Three AAA cells lie side by side in a toy's battery bay, alternately reversed. This piece joins the plus of one cell to the minus of the next.

Measured from the midpoint between the two cell axes:
- Cell axes at ±5.3 mm; plus pips stand at least 0.8 mm high.
- It slides into a moulded slot, 0.35 mm thick and 18.7 mm wide at its closed end, which lies 4 mm beyond the cell axes. The slot widens slightly towards its mouth.
- The bay's wall stands 1.1 mm in front of the contact's face, round a window.
- A coil spring, 5.4 mm outside and of 0.5 mm wire, is soldered on at the minus side.
- It carries 0.4 A running and 0.9 A with the motor stalled.
- A cell put in backwards must not make contact.
- It must stay put when cells are changed.
- 120,000 a year.

Spring, solder and current call for a metal that conducts, takes solder and keeps its grip. I use phosphor bronze strip, 0.3 mm thick and nickel plated, stamped in one tool.

The blank is 18.6 x 8 mm. Its leading corners are cut by 0.6 mm to find the slot. A barb on each side stands 0.14 mm proud, with its square shoulder facing the mouth, so it slides in and bites on the way out.

Two dimples, 0.6 mm high, face the cells at ±5.3 mm. A plus pip of 0.8 mm passes the 1.1 mm wall and reaches the dimple. The flat end of a reversed cell stops on the wall, 0.5 mm short.

Both dimples are alike, so the piece fits either way of the cells. On the minus side the dimple's 3.2 mm foot sits inside the spring's 4.4 mm bore and places it for soldering.

CAD program (build123d, mm):

```python
"""Base bridge contact."""

import math
from build123d import *

DRAFT = 1.0
FINE_DRAFT = 0.6  # ribs, bosses and bores
PLAY = 0.15  # between a moulding and its seat
CLEAR_D = 2.9
PAN_FLOOR = 1.6
AAA = (3, 10.5, 44.3, 4)
BAY_WALL = 1.3
DOOR_T = 1.5
DOOR_SLIDE = 1.6
DOOR_EAR = 4.0
DOOR_TAB_Y = 9
DOOR_TAB_W = 5
DOOR_TAB_T = 1.1
CONTACT_W, CONTACT_T, CONTACT_TAG, CONTACT_TAG_W, CONTACT_BARB, CONTACT_LIP = 8, 0.3, 11.5, 3.2, 0.14, 0.9
DIMPLE_D, DIMPLE_H = 2, 0.6  # reaches the shortest IEC plus pip past the slot's lips, but not a reversed cell
CELL_SPRING_FITTED = 3.2


def drawn(outline, z0, z1, draft=DRAFT):
    """The outline, standing from z0 to z1 and narrowing toward z1 by the draft."""
    with BuildPart() as prism:
        extrude(outline, abs(z1 - z0), dir=(0, 0, 1), taper=draft)
    solid = prism.part.solid()
    return (solid if z1 > z0 else solid.mirror(Plane.XY)).moved(Pos(0, 0, z0))


def oblong(x0, x1, y0, y1, corner=0):
    with BuildSketch() as outline:
        with Locations(((x0 + x1) / 2, (y0 + y1) / 2)):
            Rectangle(abs(x1 - x0), abs(y1 - y0))
        if corner:
            fillet(outline.vertices(), corner)
    return outline.sketch


def polygon(points):
    face = Face(Wire.make_polygon([(*p, 0) for p in points]))
    return face if face.normal_at().Z > 0 else Face(Wire.make_polygon([(*p, 0) for p in points[::-1]]))


def both_sides(points):
    """An outline from the points of its +x side."""
    return polygon([*points, *((-x, y) for x, y in points[::-1])])


def slab(x0, x1, y0, y1, z0, z1, draft=0.0, corner=0):
    return drawn(oblong(x0, x1, y0, y1, corner), z0, z1, draft)


def post(at, d, z0, z1, draft=0.0):
    """A round post of diameter d at z0, narrowing toward z1 by the draft."""
    plane, high = Plane((*at, z0), x_dir=(1, 0, 0), z_dir=(0, 0, z1 - z0)), abs(z1 - z0)
    if not draft:
        return Solid.make_cylinder(d / 2, high, plane)
    return Solid.make_cone(d / 2, d / 2 - high * math.tan(math.radians(draft)), high, plane)


class Bay:
    """Sizes and features of a bay for cells side by side; the first cell's plus points to -x."""

    def __init__(self, cells, d, length, corner):
        self.cells, self.d, self.cell_long, self.corner = cells, d, length, corner
        self.pitch = d + 0.1
        self.half = cells * self.pitch / 2 + 0.05
        self.end = (length + CELL_SPRING_FITTED + DIMPLE_H) / 2 + CONTACT_T
        self.axis = DOOR_T + PLAY + d / 2
        self.roof = self.axis + d / 2 + PLAY
        self.top = self.roof + BAY_WALL
        self.door_end, self.door_half = self.end + BAY_WALL + 0.5, self.half + 0.8
        self.screw = (self.door_end + DOOR_EAR / 2, 0)
        self.rows = [(k - (cells - 1) / 2) * self.pitch for k in range(cells)]
        self.tags = [(-1, self.rows[0]), (1 if cells % 2 else -1, self.rows[-1])]
        self.bridges = [(-1 if k % 2 else 1, self.rows[k] + self.pitch / 2) for k in range(cells - 1)]

    def trough(self, end, half, top, corner):
        lean = top * math.tan(math.radians(FINE_DRAFT))
        with BuildPart() as trough:
            add(slab(-end - lean, end + lean, -half - lean, half + lean, 0, top, FINE_DRAFT))
            fillet(trough.edges().group_by(Axis.Z)[-1].filter_by(Axis.X), corner)
        return trough.part

    def housing(self, wall=BAY_WALL):
        return self.trough(self.end + wall, self.half + wall, self.roof + wall, self.corner + wall)

    def door_plan(self, grow=0.0, slide=0.0, ear=DOOR_EAR):
        with BuildSketch() as plan:
            add(oblong(-self.door_end - grow, self.door_end + grow + slide, -self.door_half - grow, self.door_half + grow, 2.5 + grow))
            add(oblong(0, self.screw[0] + ear + grow + slide, -ear - grow, ear + grow, ear + grow - 0.1))
        return plan.sketch

    def room(self, ear):
        """Room for the cells, the slots of the contacts, and the door's recess with its tab windows."""
        face = self.end - CONTACT_T - 0.1 - CONTACT_LIP
        with BuildPart() as room:
            add(self.trough(face - 0.1, self.half, self.roof, self.corner))
            for (side, y), wide in [*((t, CONTACT_W) for t in self.tags), *((b, CONTACT_W + self.pitch) for b in self.bridges)]:
                top, half = self.axis + CONTACT_W / 2, wide / 2 + 0.04
                add(slab(side * (self.end - CONTACT_T - 0.05), side * self.end, y - half, y + half, top, 0, -FINE_DRAFT))
                add(slab(side * (face - 1), side * (self.end - CONTACT_T), y - half + 0.8, y + half - 0.8, top, 0, -FINE_DRAFT))
            for side, y in self.tags:
                add(slab(side * (face - 1), side * self.end, y - CONTACT_TAG_W / 2 - 0.2, y + CONTACT_TAG_W / 2 + 0.2, self.top + 0.1, self.axis + CONTACT_W / 2, -FINE_DRAFT))
            add(drawn(self.door_plan(PLAY, DOOR_SLIDE, ear), 0, DOOR_T, 0))
            for y in (-DOOR_TAB_Y, DOOR_TAB_Y):
                half, high = DOOR_TAB_W / 2 + 2 * PLAY, PAN_FLOOR + DOOR_TAB_T + 0.4
                add(slab(-self.door_end - 2, -face + 1, y - half, y + half, PAN_FLOOR, high))
                add(slab(-self.door_end, -face + 1, y - half, y + half, 0, high))
        return room.part

    def curb(self, ear):
        """The thick rim behind the door's recess."""
        return drawn(self.door_plan(BAY_WALL, DOOR_SLIDE, ear), 0.5, 2 * DOOR_T, 0)

    def door(self, ear):
        with BuildPart() as door:
            add(drawn(self.door_plan(ear=ear), 0, DOOR_T, 0))
            for y in (-DOOR_TAB_Y, DOOR_TAB_Y):
                y0, y1, low = y - DOOR_TAB_W / 2, y + DOOR_TAB_W / 2, PAN_FLOOR + 0.1
                add(slab(-self.door_end, -self.door_end + 1.5, y0, y1, DOOR_T, low + DOOR_TAB_T))
                add(slab(-self.door_end - DOOR_SLIDE + 0.2, -self.door_end, y0, y1, low, low + DOOR_TAB_T))
            for k in range(3):  # thumb grip
                add(slab(self.end - 6 - 2.5 * k, self.end - 5 - 2.5 * k, -5, 5, 0, 0.3), mode=Mode.SUBTRACT)
            add(post(self.screw, CLEAR_D, 0, DOOR_T), mode=Mode.SUBTRACT)
        return door.part

    def facing(self, side, y, inset=0.0):
        """The place on the end wall at a cell's axis: z points into the bay, y toward its roof."""
        return Plane((side * (self.end - inset), y, self.axis), x_dir=(0, -side, 0), z_dir=(-side, 0, 0)).location

    def springs(self):
        return [self.facing(-1 if k % 2 else 1, y, CONTACT_T) for k, y in enumerate(self.rows)]

    def cell_places(self):
        return [place * Pos(0, 0, CELL_SPRING_FITTED) for place in self.springs()]


ROBOT_BAY = Bay(*AAA)


def contact_plan(wide, tag):
    """A cell contact: barbs on its edges bite into the slot; an end contact has a solder tag."""
    x, y = wide / 2, CONTACT_W / 2
    edge = [(x, -y), (x, -2), (x + CONTACT_BARB, -2), (x + CONTACT_BARB, -1), (x, 1), (x, y - 0.6), (x - 0.6, y)]
    return [*edge, (CONTACT_TAG_W / 2, y), (CONTACT_TAG_W / 2, CONTACT_TAG)] if tag else edge


def contact(plan, dimples):
    with BuildPart() as plate:
        extrude(both_sides(plan), CONTACT_T)
        for at in dimples:
            add(post(at, DIMPLE_D + 2 * DIMPLE_H, CONTACT_T, CONTACT_T + DIMPLE_H, 45))
            add(post(at, DIMPLE_D + 2 * DIMPLE_H, 0, DIMPLE_H, 45), mode=Mode.SUBTRACT)
    return plate.part


def bridge_plan(bay):
    return contact_plan(CONTACT_W + bay.pitch, False), [(side * bay.pitch / 2, 0) for side in (1, -1)]


result = contact(*bridge_plan(ROBOT_BAY))
```
